- The left end of the front cover on an equipment enclosure; it closes the space between a bent middle panel and the frame.
- Datum: x from the cover's middle (left is negative), y = 0 at the frame's face with the front negative, z up from the frame's lower edge.
- Middle panel: 2 mm sheet ending at x = -158. Its bottom is at z = 0. Its front is at y = -70 up to z = 298, then slopes back to y = -3 at z = 340, with bends of 8 outside. M4 screws pass through it at x = -147, z = 73, 147 and 222.
- Frame: flat, edge at x = -262. Tapped M5 at x = -249, z = 57 and 162, for cap screws on 17 mm washers; M4 at x = -243, z = 333.
- Plants and crates brush past. Spray.
- 60 a year.

Here a sloping top, a flat front and a side must meet in one smooth corner. Sheet cannot be bent that way, and 60 a year do not pay for a mould with the screw wells and the lap that this piece needs. So it is sintered in PA12 powder and painted.

It is a shell with 3 mm walls, open at the back and toward the middle. The upright edge is rounded to 66, nearly the full depth of 70, so that plants slide off. The upper and lower edges are rounded to 8, to run on from the panel's bends.

A lap 11 thick reaches behind the panel and holds three M4 inserts, so the panel's edge is backed and the seam stays flush.

The M5 screws sit in 18 mm wells that leave 6 mm of plastic under the washers. Their heads lie deep in the corner, where nothing catches on them, and a long key reaches them from the front.

The part in build123d (millimetres):

```python
"""Left corner."""

from functools import cache
from math import radians, sin, sqrt, tan
from build123d import *

CLEAR = {3: 3.4, 4: 4.5, 5: 5.5, 6: 6.6, 8: 9, 10: 11, 12: 13.5}  # clearance holes, ISO 273 medium
INSERT_LENGTH = {3: 6, 4: 8}
SKIN = 2
PLATE = 6
WALL = 3  # of plastic housings
THROUGH = 2500
COVER_HALF = 262
COVER_DEPTH, COVER_R, COVER_H, COVER_EDGE, BEVEL_Z, BEVEL_Y = 70, 66, 340, 8, 298, -3
SEAM_X, COVER_BOLTS, COVER_PIN = 158, [(249, 57), (249, 162)], (243, 333)
FACE_SCREWS = [(x, z) for x in (-147, 147) for z in (73, 147, 222)]
SCOOP = [(205, 0), (215, 66), (COVER_HALF, 94)]
ARM_WAY_X = (186, 216)
ARM_WAY_H = 42


def facing(y):
    """The plane at y; its sketch coordinates are x, z, and it extrudes toward the front."""
    return Plane.XZ.offset(-y)


def level(z):
    return Plane.XY.offset(z)


def outline(plane, corners, r=0):
    """A polygon with round corners; a third number gives a corner its own radius."""
    points = [Vector(c[0], c[1]) for c in corners]
    runs = []
    for k, (here, corner) in enumerate(zip(points, corners)):
        radius = corner[2] if len(corner) > 2 else r
        back, on = (points[k - 1] - here).normalized(), (points[(k + 1) % len(points)] - here).normalized()
        half = radians(back.get_angle(on)) / 2
        crown = here + (back + on).normalized() * (radius / sin(half) - radius) if radius else None
        runs.append((here + back * (radius / tan(half)), crown, here + on * (radius / tan(half))))
    if sum(a.X * b.Y - b.X * a.Y for a, b in zip(points, points[1:] + points[:1])) < 0:
        runs = [run[::-1] for run in runs[::-1]]
    with BuildSketch(plane) as sketch:
        with BuildLine():
            for (start, crown, end), following in zip(runs, runs[1:] + runs[:1]):
                if crown is not None:
                    ThreePointArc(start, crown, end)
                if (following[0] - end).length > 1e-6:
                    Line(end, following[0])
        make_face()
    return sketch.sketch


def panel(plane, u, v, r=0):
    """A rectangle from u[0] to u[1] and v[0] to v[1]."""
    return outline(plane, [(u[0], v[0]), (u[1], v[0]), (u[1], v[1]), (u[0], v[1])], r)


def discs(plane, d, spots=((0, 0),)):
    with BuildSketch(plane) as sketch:
        with Locations(*spots):
            Circle(d / 2)
    return sketch.sketch


def cut(sketch, depth=None):
    """Cuts a sketch into the piece in hand: to a depth along its normal, or right through."""
    extrude(sketch, amount=depth or THROUGH, both=depth is None, mode=Mode.SUBTRACT)


def drill(plane, d, spots=((0, 0),), depth=None):
    cut(discs(plane, d, spots), depth)


def block(x, y, z, r=0):
    """Adds a block with upright edges of radius r."""
    extrude(panel(level(z[0]), x, y, r), amount=z[1] - z[0])


def corner_body(inset):
    """The right corner of the cover as a solid; with inset, the room in it, which is open to the middle and the back."""
    reach, slope = 10 * bool(inset), (COVER_H - BEVEL_Z) / (COVER_DEPTH + BEVEL_Y)
    front, x0, x1, drop = inset - COVER_DEPTH, SEAM_X + 0.3 - reach, COVER_HALF - inset, inset * sqrt(1 + slope**2)
    bevel = lambda y: (y, BEVEL_Z - drop + (y + COVER_DEPTH) * slope)
    with BuildPart() as body:
        extrude(outline(Plane.XY, [(x0, 30), (x0, front), (x1, front, COVER_R - inset), (x1, 30)]), amount=COVER_H + 40)
        extrude(outline(Plane.YZ, [(40, inset), bevel(40), bevel(-COVER_DEPTH - 10), (-COVER_DEPTH - 10, inset)]), amount=COVER_HALF + 10, mode=Mode.INTERSECT)
        fillet([edge for face in body.faces().sort_by(Axis.Z)[::len(body.faces()) - 1] for edge in face.edges() if edge.center().X > x0 + 1 and edge.center().Y < 29], COVER_EDGE - inset)
        extrude(panel(Plane.YZ, (-COVER_DEPTH - 10, reach), (-10, COVER_H - inset)), amount=COVER_HALF + 10, mode=Mode.INTERSECT)
    return body.part


def scoop(grow, back):
    """A pocket that only the right corner has, seen from the front; the left corner is made without it."""
    (x0, z0), (x1, z1), (x2, z2) = SCOOP
    with BuildSketch(facing(back)) as pocket:
        with BuildLine():
            ThreePointArc((x0 - grow, z0 - 5), (x1 - grow, z1 + grow / 3), (x2 + 5, z2 + grow))
            Polyline((x2 + 5, z2 + grow), (x2 + 5, z0 - 5), (x0 - grow, z0 - 5))
        make_face()
    return pocket.sketch


@cache
def cover_corner(scooped):
    inner = -COVER_DEPTH + SKIN
    with BuildPart() as corner:
        add(corner_body(0))
        add(corner_body(WALL), mode=Mode.SUBTRACT)
        extrude(discs(Plane.XZ, 23, COVER_BOLTS), amount=COVER_DEPTH)
        extrude(discs(Plane.XZ, 14, [COVER_PIN]), amount=COVER_DEPTH)
        if scooped:
            extrude(scoop(WALL, 0), amount=COVER_DEPTH)
            block((ARM_WAY_X[0] - WALL, ARM_WAY_X[1] + WALL), (-COVER_DEPTH, 0), (0, ARM_WAY_H + WALL))
        add(corner_body(0), mode=Mode.INTERSECT)
        block((SEAM_X - 19, SEAM_X + 8), (inner, inner + 11), (50, BEVEL_Z - 50))  # lap behind the face panel
        drill(facing(inner), 5, [s for s in FACE_SCREWS if s[0] > 0], -INSERT_LENGTH[4] - 1)
        drill(facing(-PLATE), 18, COVER_BOLTS, COVER_DEPTH)
        drill(Plane.XZ, CLEAR[5], COVER_BOLTS)
        drill(facing(-10), 8.2, [COVER_PIN], COVER_DEPTH)
        drill(Plane.XZ, CLEAR[4], [COVER_PIN])
        if scooped:
            cut(scoop(0, -PLATE), COVER_DEPTH)
            cut(panel(Plane.XY, ARM_WAY_X, (WALL - COVER_DEPTH + 0.5, 1)), ARM_WAY_H)  # a slot, likewise in the right corner only
    return corner.part


@cache
def make_left_corner():
    with BuildPart() as corner:
        add(mirror(cover_corner(False), Plane.YZ, mode=Mode.PRIVATE))
    return corner.part


result = make_left_corner()
```
